- Small free-running support roller under a cleaning robot; one in a swivelling fork in front, one under the rear.
- Turns on a fixed 3 mm stainless pin. The pin's axis is 10 mm above the floor in front and 10.4 mm at the rear.
- Side walls: 12.6 mm apart at both places.
- At the rear, a housing leaves 11 mm of radius round the pin.
- Load: up to 6 N while rolling at 0.3 m/s, and up to the robot's whole 35 N for a moment when it comes down off a sill.
- Grit, hair and mop water; no lubrication. It must not mark wooden floors.
- Two per robot, 200,000 a year.

Running dry on a steel pin in mop water points to acetal: it slides well and hardly swells. The roller needs no separate bearing. Even at 35 N, the pressure in the 12 mm long bore is 35 / (3 × 12) = 1 MPa.

The pin's height fixes the diameter at 20 mm. The width of 12 mm leaves 0.3 mm at each side wall, and the 3.2 mm bore gives 0.2 mm of play on the pin.

A solid roller would sink and cool slowly, so hub and rim are joined by a 2 mm web in the middle. The hub's wall is 1.8 mm and the rim's about 2.2 mm. The tread falls by 0.2 mm in radius from the middle to each face, and its edges are rounded by 1 mm, so no sharp edge meets the wood. That crown is also the draft: the injection mould parts at its peak, and both halves are equal.

CAD program (build123d, mm):

```python
"""Caster roller."""

from build123d import *

SKIN = 2.2  # walls that show
CASTOR_R = 10
CASTOR_W = 12
CASTOR_PIN = (3, 18)
ORIGIN = (0, 0)


def outline(points):
    """A closed sketch through the points; a third number rounds that corner."""
    with BuildSketch() as sketch:
        Polygon(*[point[:2] for point in points], align=None)
        for point in points:
            if len(point) == 3 and point[2]:
                fillet(sketch.vertices().sort_by_distance((point[0], point[1], 0))[0], point[2])
    return sketch.sketch


def turned(profile, at=ORIGIN, on=Plane.XY):
    """A profile of (radius, height) revolved about the plane's normal through at."""
    with BuildPart() as part:
        revolve(Plane.XZ * outline(profile).face(), axis=Axis.Z)
    return part.part.solid().moved(on.location * Location(at))


half, hole, hub, rim = CASTOR_W / 2, CASTOR_PIN[0] / 2 + 0.1, 3.4, CASTOR_R - SKIN
side = [(hole, half), (hub, half), (hub + 0.2, 1), (rim - 0.1, 1), (rim, half), (CASTOR_R - 0.2, half, 1)]
with BuildPart() as part:
    add(turned([*side, (CASTOR_R, 0), *[(r, -z, *rest) for r, z, *rest in reversed(side)]]))

result = part.part
```
